- Two of these close round a plastic drum and hold it in the steel frame of a buoy; the buoy is also lifted by them.
- Datum: the drum's axis, at the band's mid-height, with 0° toward the frame's upright.
- Drum: wall radius 272 mm, plain for 11 mm above and below the datum, then 12 mm radii run up to ribs 6 mm proud. Drums vary a little in girth.
- The upright's near face stands at radius 284 mm.
- A 20 mm threaded boss for the frame's M8 screw sits on the outside at −4.5°.
- A lifting loop of 8 mm rod has its two feet on the outside, 11.5° either side of −69°.
- Loads: 250 N upward at the loop; up to 450 N radially at the boss, from the mast.
- Salt spray. 40 a year are needed.

The plain wall between the ribs is 22 mm high. A strip 25 mm wide fills it and runs 1.5 mm onto each radius, where the wall has risen by only 0.1 mm, so the ribs keep it from sliding. It is laser-cut flat with its holes. Rolls can't reach the ends once the lugs stand, so the last 100 mm at each end is first curved on the brake in small steps, to 272 mm inside. Then the lugs are bent, and the rest is rolled to match. S235 bends and welds easily, which boss and loop need.

Thickness comes from the lugs. If friction on the drum gives no help, 450 N at the boss pulls each end with 225 N. The M6 bolt sits 20 mm outside the strip's middle, so the lug bends with 4.5 N m. At 4 mm that is 67 MPa; at 2 mm it would be 270 MPa, above yield. Tightening can load the lug far more: it yields at a bolt pull of 780 N, and an M6 can give ten times that. So the nuts are turned only until the strip lies snug, and stopped before the lugs lean.

The strip relies on the drum to keep it round. Alone, it would bend at the boss with 225 N × 294 mm, or 66 N m: 990 MPa even without the hole, four times yield. So it must lie snug before the mast is loaded, and be drawn up again if the drum's plastic gives way.

Facing lugs stand 6 mm apart. Closing both gaps takes up 12 mm of girth, nearly 2 mm of radius, for drums that come out small. The strip's outside is at 276 mm, 8 mm clear of the upright. A 9 mm hole lies behind the boss.

The part in build123d (millimetres):

```python
"""Half band."""

import math
from build123d import *

CLEAR = {3: 3.4, 4: 4.5, 5: 5.5, 6: 6.6, 8: 9, 12: 13}  # clearance holes
BAND_W = 25
BAND_T = 4
BAND_GAP, BAND_BEND_R, BAND_FLAT, LUG_BOLT_R, LUG_END_R = 6, 4, 4, 294, 304
BOSS_ANGLE = -4.5
DRUM_R = 272


def polar(radius, angle):
    return radius * math.cos(math.radians(angle)), radius * math.sin(math.radians(angle))


def band_wrap():
    """Half the angle through which a half band is rolled; its lugs are bent back by as much."""
    reach = DRUM_R + BAND_T + BAND_BEND_R
    return math.degrees(math.acos((BAND_GAP / 2 + BAND_T + BAND_BEND_R) / math.hypot(reach, BAND_FLAT)) - math.atan2(BAND_FLAT, reach))


wrap = band_wrap()
with BuildPart() as band:
    with BuildSketch():
        with BuildLine():
            ends = []
            for r, bend in ((DRUM_R, BAND_BEND_R + BAND_T), (DRUM_R + BAND_T, BAND_BEND_R)):
                flat = PolarLine(polar(r, wrap), BAND_FLAT, wrap + 90)
                knee = JernArc(flat @ 1, flat % 1, bend, -wrap)
                ends.append(Line(knee @ 1, ((knee @ 1).X, LUG_END_R)) @ 1)
            Line(*ends)
            mirror(about=Plane.XZ)
            for r in (DRUM_R, DRUM_R + BAND_T):
                CenterArc((0, 0), r, -wrap, 2 * wrap)
        make_face()
    extrude(amount=BAND_W / 2, both=True)
    with Locations((BAND_GAP / 2, LUG_BOLT_R), (BAND_GAP / 2, -LUG_BOLT_R)):
        Cylinder(CLEAR[6] / 2, 4 * BAND_T, rotation=(0, 90, 0), mode=Mode.SUBTRACT)
    with PolarLocations(DRUM_R, 1, BOSS_ANGLE):
        Cylinder(CLEAR[8] / 2, 4 * BAND_T, rotation=(0, 90, 0), mode=Mode.SUBTRACT)

result = band.part
```
